In the cutting grid of a kitchen dicer, this is the middle one of the blades that run across the arm. Seven lengthwise blades of 0.46 mm steel, 8 mm high and at 9.5 mm pitch about its centre, cross it with their edges level with its own; each is cut away from the edge up to a seat 2.8 mm high, is whole above that, and can take this blade's load there. Food presses on its edge with up to 98 N over the middle 65 mm, toward the back, and bows the whole grid a little; its ends are held in a plastic rim that begins 36 mm from the centre and has room to 39 mm. It must resist fruit acids and dishwashing, and 200,000 are needed a year.

Because a lengthwise blade supports it every 9.5 mm, this blade need not span the window alone: 98 N over 65 mm is only about 14 N at each crossing. It can therefore give up its back. Seven slots, 0.56 mm wide, run from the back down to the 2.8 mm seats and leave 2.7 mm of steel below them.

The grid still bows under load and tries to open these slots, so each widens into a 1.8 mm round hole, meant to spread the stress that would start a crack at a narrow slot end. The slot's own floor still dips 0.1 mm below the hole, so this needs a test.

The material is stainless 420 strip, 0.46 mm thick, stamped, hardened and ground to a 20° edge. The blade is 8 mm high and 78 mm long. The edge covers the middle 69 mm, and blunt tabs carry on into the rim, which is moulded round them and through a 1.5 mm hole in each.

The model, in CadQuery:

```python
"""Cross blade A. The origin is the middle of its back, and the edge faces down."""

import math
import cadquery as cq

WINDOW_R = 36
PITCH, ROWS = 9.5, 3  # blades to each side of the middle one
BLADE_T, BLADE_H, EDGE_ANGLE, BLADE_CORNER = 0.46, 8, 20, 0.5
LAP_W, LAP_Y, RELIEF_D = 0.56, 2.8, 1.8  # the slots' round floors bear on each other this far from the edge
BLADE_END_R, ANCHOR_D, ANCHOR_IN = 39, 1.5, 1.4  # the ends that are moulded in
TAB_Y, LAND = 1.5, 1.5  # the ends are blunt tabs, which begin this far inside the window
TALL, WIDE = 40, 120  # beyond the blade


def tan(degrees):
    return math.tan(math.radians(degrees))


def seated(diameter):
    """From the centre of a round floor to the crossing blade that bears on it."""
    return math.sqrt(diameter**2 - BLADE_T**2) / 2


def flat():
    """The blade's middle plane, with the edge along its x axis."""
    return cq.Workplane("YZ", origin=(0, 0, -BLADE_H))


# The ground edge ends short of the window's wall.
end, edge = BLADE_END_R, WINDOW_R - LAND
half = [(edge, 0), (edge, TAB_Y), (end, TAB_Y), (end, BLADE_H)]
outline = half + [(-x, y) for x, y in reversed(half)]

# Where the other set crosses this blade.
laps = [k * PITCH for k in range(-ROWS, ROWS + 1)]

# The cross blades are slotted from the back, and a round hole ends each slot against cracks.
low, high = LAP_Y + seated(LAP_W), BLADE_H + LAP_W
slots = (
    flat()
    .pushPoints([(x, (low + high) / 2) for x in laps])
    .slot2D(high - low + LAP_W, LAP_W, 90)
    .extrude(BLADE_T, both=True)
)
reliefs = (
    flat()
    .pushPoints([(x, LAP_Y + seated(RELIEF_D)) for x in laps])
    .circle(RELIEF_D / 2)
    .extrude(BLADE_T, both=True)
)
anchors = (
    flat()
    .pushPoints([(way * (end - ANCHOR_IN), (TAB_Y + BLADE_H) / 2) for way in (-1, 1)])
    .circle(ANCHOR_D / 2)
    .extrude(BLADE_T, both=True)
)

# The edge is bevelled from both sides.
bevel = BLADE_T / 2 / tan(EDGE_ANGLE / 2)
wedge = (
    cq.Workplane("XZ", origin=(0, 0, -BLADE_H))
    .polyline([(0, 0), (BLADE_T, 2 * bevel), (0, TALL), (-BLADE_T, 2 * bevel)])
    .close()
    .extrude(WIDE, both=True)
)

result = (
    flat()
    .polyline(outline)
    .close()
    .extrude(BLADE_T / 2, both=True)
    .edges("|X")
    .fillet(BLADE_CORNER)
    .cut(slots)
    .cut(reliefs)
    .cut(anchors)
    .intersect(wedge)
)
```
